- Roll control surface at the trailing edge of a drone's wing; moves ±35 degrees.
- x is outboard from the aircraft's centre plane, y aft from its nose.
- It fills a cut-out from x 465 to 805, with its front face at y 521.5 and the trailing edge at y 586. It must run free of all three faces.
- The wing is 14.2 mm thick over the hinge line at the inner end and 12.7 mm at the outer end.
- A 3 mm carbon rod, fixed in the wing at both ends, is the hinge, at y 529.5.
- A 2 mm thick drive horn is glued in from below at x 600. Its tab runs from 4 to 19 mm behind the hinge.
- The servo can push with 26 N, 16 mm below the hinge.
- 25 a year. Dry weather, -10 to +35 °C.

Mass behind a hinge invites flutter, so the surface is a hollow PA12 powder print with a 0.8 mm skin. Its front is a half round about the hinge line. The gap to the wing therefore stays the same through the whole throw: 0.9 mm inside and 1.7 mm outside. Each end has 1 mm at rest. The hinge rises outboard by 1 degree, so full throw shifts the trailing edge 0.5 mm sideways and leaves 0.5 mm at one end, which still runs free.

It turns on the rod only in two end blocks, 7 mm long and drilled to 3.1 mm after printing. They sit next to the rod's fixings, so the rod is hardly bent. Between them the bore is 3.3 mm, which clears the rod by 0.15 mm all round. A print that is bowed by more will touch it there, but does no harm: to bend so thin a rod 0.5 mm aside takes less than 2 N.

The servo's 26 N enters at the horn, so a solid block 6 mm wide surrounds its slot. Three thin ribs keep the skins apart. Ribs and ends are open, and a brush goes through from either end to clear the powder. It is printed standing on end, with the hinge bore upright.

CAD program (CadQuery, mm):

```python
"""Starboard aileron: the port one, mirrored at the end. The result lies at negative x, so outboard is -x there; z is up."""

import math
import cadquery as cq

LENGTH = 990
EDGE = 1.0  # thickness of a trailing edge
WING_TE = 586
ROOT_X = 145
AILERON_X = 465
TIP_X = 805
WING = (
    (ROOT_X, 298, WING_TE, 148, 128, 14.4, 34.6),  # NACA 5412 at 4 degrees
    (TIP_X, 340, WING_TE, 150, 145.7, 7.4, 24.6),  # NACA 3410 at 1 degree
)
SKIN = 0.8  # wing, tail and control surfaces
PLAY = 0.3  # of a tube, rod or peg in its printed hole
LEAD_IN = 0.4
AILERON_Y = 529.5
AILERON_LINK = 600
END_GAP = 1
HINGE_D = 3
HINGE_FIT, HINGE_BLOCK = 3.1, 7  # the bearings are drilled to size
FLAP_CAP = 1.5  # what the powder's way leaves of a control surface's ribs and ends, skin included
LINK = 62
HORN_T, HORN_TAB, HORN_TOP = 2, (4, 19), 0.5
SERVO_T = 12
COVER_T = 1.5
COVER_Z = -SERVO_T / 2 - COVER_T


def steps(start, end, count):
    """Evenly spaced places from start to end."""
    return [start + (end - start) * k / (count - 1) for k in range(count)]


def foil_row(rows, x):
    """The foil's row at x, on straight lines from root to tip."""
    root, tip = rows
    t = (x - root[0]) / (tip[0] - root[0])
    return [p + (q - p) * t for p, q in zip(root, tip)]


def foil_heights(rows, x, y):
    """Lower and upper surface of a NACA four-digit foil at x, y."""
    _, le, te, z_le, z_te, camber, thick = foil_row(rows, x)
    u = min(max((y - le) / (te - le), 0), 1)
    mid = z_le + (z_te - z_le) * u + camber * ((0.8 * u - u * u) / 0.16 if u < 0.4 else (0.2 + 0.8 * u - u * u) / 0.36)
    half = 5 * thick * (0.2969 * math.sqrt(u) - 0.126 * u - 0.3516 * u ** 2 + 0.2843 * u ** 3 - 0.1036 * u ** 4) + EDGE * u / 2
    return mid - half, mid + half


def room_heights(rows, x, y, inset):
    """Lower and upper surface of the room that lies that far inside a foil's skin."""
    ball = [(a * inset, b * inset, inset * math.sqrt(1 - a * a - b * b)) for a in (-0.7, -0.3, 0, 0.3, 0.7)
            for b in (-0.95, -0.8, -0.6, -0.4, -0.2, -0.1, 0, 0.1, 0.2) if a * a + b * b < 1]
    near = [(foil_heights(rows, x + a, y + b), h) for a, b, h in ball]
    return max(z[0] + h for z, h in near), min(z[1] - h for z, h in near)


def room_limit(rows, x, inset, gap, inside, outside):
    """The y between inside and outside at which the room has narrowed to gap."""
    for _ in range(18):
        y = (inside + outside) / 2
        low, high = room_heights(rows, x, y, inset)
        inside, outside = (y, outside) if high - low > gap else (inside, y)
    return inside


def room_points(rows, x, inset, ys):
    """Points along the room's lower and upper surface across x."""
    return ([cq.Vector(x, y, room_heights(rows, x, y, inset)[k]) for y in ys] for k in (0, 1))


def curve(points):
    return cq.Edge.makeSpline(points, parameters=list(range(len(points))))


def room_section(rows, x, inset, y0, gap=1.6):
    """The room's outline across x, from y0 back."""
    _, le, te = foil_row(rows, x)[:3]
    deepest = le + 0.3 * (te - le)
    low, high = room_points(rows, x, inset, steps(y0, room_limit(rows, x, inset, gap, deepest, te), 5))
    return cq.Wire.assembleEdges([curve(high), cq.Edge.makeLine(high[-1], low[-1]), curve(low[::-1]), cq.Edge.makeLine(low[0], high[0])])


def foil_room(rows, x0, x1, inset, y0):
    """The room inside a panel; with a deeper inset, a tunnel through its ribs."""
    return cq.Solid.makeLoft([room_section(rows, x, inset, y0) for x in (x0, x1)], True)


def flap_section(rows, x, hinge_y, inset):
    """A control surface across x: the foil behind the hinge, with a round nose."""
    te = foil_row(rows, x)[2]
    back = room_limit(rows, x, inset, 1.4, hinge_y, te) if inset else te
    low, high = room_points(rows, x, inset, steps(hinge_y, back, 5))
    nose = (low[0] + high[0]) * 0.5 - cq.Vector(0, (high[0].z - low[0].z) / 2, 0)
    return cq.Wire.assembleEdges([curve(high), cq.Edge.makeLine(high[-1], low[-1]), curve(low[::-1]),
                                  cq.Edge.makeThreePointArc(low[0], nose, high[0])])


def mid_height(rows, x, y):
    return sum(foil_heights(rows, x, y)) / 2


def rib(x0, x1, y0=0, y1=LENGTH):
    """All between two stations of a panel."""
    return cq.Solid.makeBox(x1 - x0, y1 - y0, 230, cq.Vector(x0, y0, -30))


def rod(d, start, end):
    way = end - start
    return cq.Solid.makeCylinder(d / 2, way.Length, start, way)


def bore(d, mouth, end, lead=LEAD_IN):
    """A hole with a lead-in at its mouth."""
    way = (end - mouth).normalized()
    cone = cq.Solid.makeCone(d / 2 + lead + 0.1, d / 2, lead + 0.1, mouth - way * 0.1, way)
    return rod(d, mouth + way * lead, end).fuse(cone)


def hinge_frame(rows, x0, x1, hinge_y, link_x):
    """A linkage's place: origin on the hinge, X along it, Y from the servo's shaft to the hinge."""
    a, b = (cq.Vector(x, hinge_y, mid_height(rows, x, hinge_y)) for x in (x0, x1))
    origin = a + (b - a) * ((link_x - x0) / (x1 - x0))
    servo = cq.Vector(link_x, hinge_y - LINK, foil_heights(rows, link_x, hinge_y - LINK)[0] - COVER_Z)
    return cq.Plane(origin, b - a, (b - a).cross(origin - servo))


AILERON_HINGE = hinge_frame(WING, AILERON_X, TIP_X, AILERON_Y, AILERON_LINK)


def on_hinge(hinge, x):
    """The point of a hinge line at that place along the span."""
    return hinge.origin + hinge.xDir * ((x - hinge.origin.x) / hinge.xDir.x)


def end_bearings(hinge, x0, x1):
    """Mouth and inner end of both bearings of the control surface between x0 and x1."""
    return [(on_hinge(hinge, x), on_hinge(hinge, x + way * (HINGE_BLOCK + 1))) for x, way in ((x0 + END_GAP, 1), (x1 - END_GAP, -1))]


def control_surface(rows, x0, x1, hinge):
    """A hollow surface that turns on its rod in two end blocks, with a slot for the horn. Ends and ribs are open, so that a brush goes right through."""
    bearings = end_bearings(hinge, x0, x1)
    x0, x1, hinge_y = x0 + END_GAP, x1 - END_GAP, hinge.origin.y
    link_x, (tab0, tab1) = hinge.origin.x, HORN_TAB

    def body(a, b, inset):
        return cq.Solid.makeLoft([flap_section(rows, x, hinge_y, inset) for x in (a, b)], True)

    horn_block = rib(link_x - 3, link_x + 3, hinge_y - 10, hinge_y + tab1 + 2)
    ribs = [rib(x0, x0 + HINGE_BLOCK, 0, hinge_y + 4), rib(x1 - HINGE_BLOCK, x1, 0, hinge_y + 4), horn_block,
            *(rib(x - SKIN / 2, x + SKIN / 2) for x in steps(x0, x1, 5)[1:-1])]
    horn_slot = (
        cq.Workplane(hinge)
        .workplane(offset=-12)
        .moveTo(0, (tab0 + tab1) / 2)
        .rect(HORN_T + 0.2, tab1 - tab0 + 0.2)
        .extrude(12 + HORN_TOP)
    )
    surface = (
        cq.Workplane(obj=body(x0, x1, 0))
        .cut(body(x0 + 1, x1 - 1, SKIN).cut(*ribs))
        .cut(foil_room(rows, x0 - 1, x1 + 1, FLAP_CAP, hinge_y + 5).cut(horn_block))
    )
    for mouth, inner in bearings:
        surface = surface.cut(bore(HINGE_FIT, mouth, inner))
    return surface.cut(rod(HINGE_D + PLAY, *(inner for _, inner in bearings))).cut(horn_slot)


piece = control_surface(WING, AILERON_X, TIP_X, AILERON_HINGE)

result = piece.mirror("YZ")
```
